- The swinging finger of an air clamp. It presses the edge of a 16 to 16.5 mm board onto a rest.
- Datum: the hinge axis, with the jaw square to the cylinder's rod. The rest's top is 25 mm below it. The jaw's board side lies 5 mm below it and must press 38 mm out.
- Hinge: a 5.96 mm pin through a fixed post. Post and washers measure 22.7 mm across; the post's end stays within 5.9 mm of the axis.
- Pull: up to 616 N, from a clevis 20 mm out. The clevis has a tenon of 9.44 × 7.94 mm with 2 mm corners, 1.65 mm high and longest along the jaw, and an M5 thread 5.5 mm deep.
- Tip load: up to 370 N.
- Swing: 8.2° shut, 5.3° open.
- Dry, dusty shop; 400 a year.

The jaw is a beam held at hinge and tip and pulled in the middle, so it keeps its full 10 mm to just short of the pull point and thins to 3 mm at the tip. It is milled on edge from C45 flat, with both ears reamed in line, then zinc plated.

It is 36 mm wide. A 23 mm fork leaves 0.3 mm over the post and washers, and two ears of 6.5 mm. The fork's floor is 6 mm from the hinge, just clear of the post's end, and its mouth is chamfered to lead over the washers.

The clevis sits in a pocket of 9.5 × 8 mm, 1.5 mm deep, so its tenon lands on the floor and can't turn. A 9.5 mm counterbore, its floor 6 mm below the flat back, takes the M5 screw's head and leaves a 2.5 mm web. That is the weakest section: 370 × 19 / 385 mm³ = about 18 MPa.

The model, in CadQuery:

```python
"""Jaw."""

from math import radians, tan
import cadquery as cq

LEAD_IN, EDGE_BREAK = 0.3, 0.25
PIN_HOLE = 6
JAW_L, JAW_W, JAW_T, JAW_TIP_T = 44, 36, 10, 3
JAW_TIP_X = JAW_L - JAW_T / 2
JAW_CREASE_X, JAW_BACK_ANGLE, JAW_TIP_ANGLE, JAW_FACET_W = 16.5, 12, 28, 1.5
JAW_FORK_W, JAW_FORK_X, JAW_FORK_LEAD = 23, 6, 0.5
LEVER = 20
JAW_SINK_D, JAW_SINK_L, JAW_SINK_CHAMFER = 9.5, 6, 0.6
JAW_CLEAR_D = 5.5
POCKET = (9.5, 8, 2)
POCKET_DEPTH = 1.5


def jaw_outline():
    """The jaw's side as (x, z): a flat gripping face, and a back with two bevels that a narrow facet blends."""
    half, back, tip = JAW_T / 2, tan(radians(JAW_BACK_ANGLE)), tan(radians(JAW_TIP_ANGLE))
    run = (JAW_T - JAW_TIP_T - back * (JAW_TIP_X - JAW_CREASE_X)) / (tip - back) - JAW_FACET_W / 2
    facet_x = JAW_TIP_X - run - JAW_FACET_W
    return [(-half, -half), (JAW_TIP_X, -half), (JAW_TIP_X, JAW_TIP_T - half),
            (JAW_TIP_X - run, JAW_TIP_T - half + tip * run), (facet_x, half - back * (facet_x - JAW_CREASE_X)),
            (JAW_CREASE_X, half), (-half, half)]


gripping_face = cq.Workplane("XY", origin=(0, 0, -JAW_T / 2))
back_face = cq.Workplane("XY", origin=(0, 0, JAW_T / 2))

jaw = (
    cq.Workplane("XZ")
    .polyline(jaw_outline()).close()
    .extrude(JAW_W / 2, both=True)
    .faces("|Y").edges().chamfer(EDGE_BREAK)
)

# a reamed hole along Y, with a lead-in on both sides
jaw = jaw.faces(">Y").workplane(origin=(0, 0, 0)).hole(PIN_HOLE)
jaw = jaw.edges("%CIRCLE").chamfer(LEAD_IN)

jaw = jaw.cut(cq.Workplane("XY").box(2 * JAW_FORK_X, JAW_FORK_W, JAW_T))
fork_lead = (  # leads the fork over the thrust washers
    gripping_face
    .rect(2 * (JAW_FORK_X + JAW_FORK_LEAD), JAW_FORK_W + 2 * JAW_FORK_LEAD)
    .extrude(JAW_FORK_LEAD, taper=45, combine=False)
)
jaw = jaw.cut(fork_lead)

jaw = (
    jaw.copyWorkplane(back_face)
    .pushPoints([(LEVER, 0)])
    .cboreHole(JAW_CLEAR_D, JAW_SINK_D, JAW_SINK_L)
)
sink_chamfer = cq.Solid.makeCone(
    JAW_SINK_D / 2, JAW_SINK_D / 2 + JAW_SINK_CHAMFER, JAW_SINK_CHAMFER,
    pnt=cq.Vector(LEVER, 0, JAW_T / 2 - JAW_SINK_CHAMFER),
)
jaw = jaw.cut(cq.Workplane(obj=sink_chamfer))

pocket_l, pocket_w, pocket_r = POCKET
pocket = (
    cq.Workplane("XY", origin=(LEVER, 0, -JAW_T / 2))
    .rect(pocket_l, pocket_w)
    .extrude(POCKET_DEPTH)
    .edges("|Z").fillet(pocket_r)
)
jaw = jaw.cut(pocket)
pocket_rim = jaw.faces("<Z").val().innerWires()[0]
jaw = jaw.newObject(pocket_rim.Edges()).chamfer(LEAD_IN)

result = jaw
```
